- Fixed tube through the last axis of a hollow robot wrist. The torch cable runs inside it, and a gear turns round it.
- Datum: the floor of the gear room; distances are forward along the axis.
- The floor has a 34 mm bore with a recess of 39.3 mm, 2 mm deep. Two M3 screws with 9 mm washers sit 23 mm to either side of the axis.
- The gear room holds grease, and the sleeve's joint with its floor is closed with flange sealant.
- Two bearings, 30 × 37 × 4, lie between 6.5 and 24.5 mm and carry the gear: about 100 N across the axis and 70 N along it, at 2,100 rpm.
- Beyond them the gear's bore narrows to 29 mm.
- A lip seal for a 28 mm shaft runs at 49.5 to 53.5 mm, at 71 rpm in grease. The tool face is at 56 mm.
- An end fitting of 24 mm must pass through, from behind.
- 300 a year.

Space is tight from both sides: 24 mm must pass inside, and the seal wants 28 mm outside. A 25 mm bore leaves a wall of 1.5 mm there, so the sleeve is steel. C45 is turned, and the journals are ground because a seal lip and bearings sit on them.

The diameters step down toward the front, so everything slides on from there. A 32 mm shoulder comes first, then 29.98 mm for the bearings, a slip fit to be set with retaining compound, then 28 mm for the seal. The front end stops 1.5 mm behind the tool face.

At the back a 33.96 mm spigot centres the sleeve in the wrist. A thin flange of 39 mm lies flush in the recess, where the two washers lap its edge by 1 mm and hold it. Flange sealant goes under the flange: it keeps the grease from creeping out through the spigot's 0.04 mm of play, and beds the flange firmly even if it lies a few hundredths below the floor, where the washers would not press on it. The rear mouth flares to 31.5 mm, so that the fitting finds its way in and the cable does not bend over an edge.

CAD program (CadQuery, mm):

```python
"""J6 sleeve."""

import cadquery as cq

LEAD_IN = 0.5
PLAY = 0.04
PRESS = 0.02
FLANGE_AHEAD = 131

B6706 = (30, 37, 4)
GEAR_FLOOR = -75
WRIST_BORE = 34
J6_SLEEVE_FLANGE = 39
J6_SEAL = (28, 35, 4)
SPUR_Z = -GEAR_FLOOR + 3.5
RING_SEAT = 21
RING_BEARING = 3
RING_STACK = RING_SEAT - RING_BEARING
SLEEVE_JOURNAL, SLEEVE_SHOULDER, SLEEVE_END = B6706[0] - PRESS, SPUR_Z + GEAR_FLOOR + RING_BEARING, FLANGE_AHEAD + GEAR_FLOOR - 1.5

# (radius, z) corners of the turned profile
J6_SLEEVE = [
    (31.5 / 2, -9),
    ((WRIST_BORE - PLAY) / 2 - LEAD_IN, -9),
    ((WRIST_BORE - PLAY) / 2, -9 + LEAD_IN),
    ((WRIST_BORE - PLAY) / 2, -2),
    (J6_SLEEVE_FLANGE / 2, -2),
    (J6_SLEEVE_FLANGE / 2, 0),
    (32 / 2, 0),
    (32 / 2, SLEEVE_SHOULDER),
    (SLEEVE_JOURNAL / 2, SLEEVE_SHOULDER),
    (SLEEVE_JOURNAL / 2, SLEEVE_SHOULDER + RING_STACK - 0.3),
    (SLEEVE_JOURNAL / 2 - 0.3, SLEEVE_SHOULDER + RING_STACK),
    (J6_SEAL[0] / 2, SLEEVE_SHOULDER + RING_STACK),
    (J6_SEAL[0] / 2, SLEEVE_END - LEAD_IN),
    (J6_SEAL[0] / 2 - LEAD_IN, SLEEVE_END),
    (25 / 2 + 0.3, SLEEVE_END),
    (25 / 2, SLEEVE_END - 0.3),
    (25 / 2, 2),
    (27 / 2, -5),
]  # its mouth is flared for the torch cable, whose end fitting of 24 mm passes

result = (
    cq.Workplane("XZ")
    .polyline(J6_SLEEVE)
    .close()
    .revolve(360, (0, 0, 0), (0, 1, 0))
)
```
